Cover the underside of a robot's tote gripper, so that goods and fingers stay away from cylinders, hoses and sensor leads. It carries no load beyond a knock, but its weight comes off the payload.

Datum: centre of the tool flange, z up, jaws moving along y.

- The gripper plate above is 260 mm wide in x, with its underside at z = −12.
- Two air cylinders hang from it, with flat undersides at z = −90. They offer M6 threads at x = ±33, y = ±126.
- Valves and hose fittings beside them reach about 118 mm from the centre in x.
- Moving yokes come in to y = ±184 and need both ends open.
- A light sensor looks straight down at x = −32, y = 73.5, and needs a clear view 20 mm across.

Dusty, sometimes splashed. One per gripper, 1,000 a year.

Open ends and closed sides make this a simple trough: one sheet with two bends, no corners to weld.

I use 2 mm 5052 aluminium, which bends at an inside radius of 2 mm without cracking. The hood weighs about 0.75 kg; the same sheet in steel would weigh three times as much.

It is 260 mm wide, flush with the plate above, which leaves about 10 mm beside the valves and fittings. Its sides stop 1 mm under the plate, so the floor can seat on the cylinders without the sides touching first. It is 336 mm long and ends at y = ±168, 16 mm short of the yokes.

Four 6.6 mm holes match the cylinders' threads, so the hood comes off from below with four screws. A 22 mm hole gives the sensor its view. The sheet's outer edges are broken by 0.25 mm, since hands reach here, and the sheet is powder-coated. The model leaves the edges of all five holes sharp: they must be broken by 0.25 mm too, on both faces, before the sheet is coated.

The model, in FreeCAD:

```python
"""Gripper hood."""

import FreeCAD as App
import Part
from FreeCAD import Vector

SIDES = (1, -1)  # left, right
CLEARANCE = {3: 3.4, 4: 4.5, 5: 5.5, 6: 6.6, 8: 9, 10: 11, 12: 13.5, 16: 17.5, 24: 26}
SHEET_BREAK = 0.25

PLATE = (260, 400)
PLATE_T = 15
PLATE_TOP = 3
PLATE_UNDER = PLATE_TOP - PLATE_T
CYLINDER = (162, 99, 78)
CYLINDER_Y = 79
HOOD_HALF, HOOD_T = 168, 2
HOOD_Z = PLATE_UNDER - CYLINDER[2] - HOOD_T
HOOD_HOLES = [Vector(x, s * (CYLINDER_Y + 47), HOOD_Z) for s in SIDES for x in (-33, 33)]
HOOD_TOP = PLATE_UNDER - 1
TOTE_SENSOR = (32, 11, 20)
TOTE_SENSOR_X = -32
HOOD_EYE = Vector(TOTE_SENSOR_X, CYLINDER_Y - TOTE_SENSOR[1] / 2, HOOD_Z)


def trough(width, half_length, bottom, top, radius):
    """A block along y, with its two long bottom edges rounded."""
    block = Part.makeBox(width, 2 * half_length, top - bottom, Vector(-width / 2, -half_length, bottom))
    edges = [e for e in block.Edges
             if abs(e.CenterOfMass.z - bottom) < 0.01 and abs(e.CenterOfMass.x) > width / 2 - 0.01]
    return block.makeFillet(radius, edges)


# The inside bend radius is one thickness
outside = trough(PLATE[0], HOOD_HALF, HOOD_Z, HOOD_TOP, 2 * HOOD_T)
inside = trough(PLATE[0] - 2 * HOOD_T, HOOD_HALF + 10, HOOD_Z + HOOD_T, HOOD_TOP + 10, HOOD_T)
hood = outside.cut(inside).removeSplitter().Solids[0]

# Break all sharp edges: those around both ends and along the top rims
creases = [e for e in hood.Edges
           if abs(e.CenterOfMass.y) > HOOD_HALF - 0.01 or e.CenterOfMass.z > HOOD_TOP - 0.01]
hood = hood.makeChamfer(SHEET_BREAK, creases)

drills = [Part.makeCylinder(CLEARANCE[6] / 2, HOOD_T, p) for p in HOOD_HOLES]
drills.append(Part.makeCylinder(22 / 2, HOOD_T, HOOD_EYE))
hood = hood.cut(drills)

result = hood
Part.show(result)
```
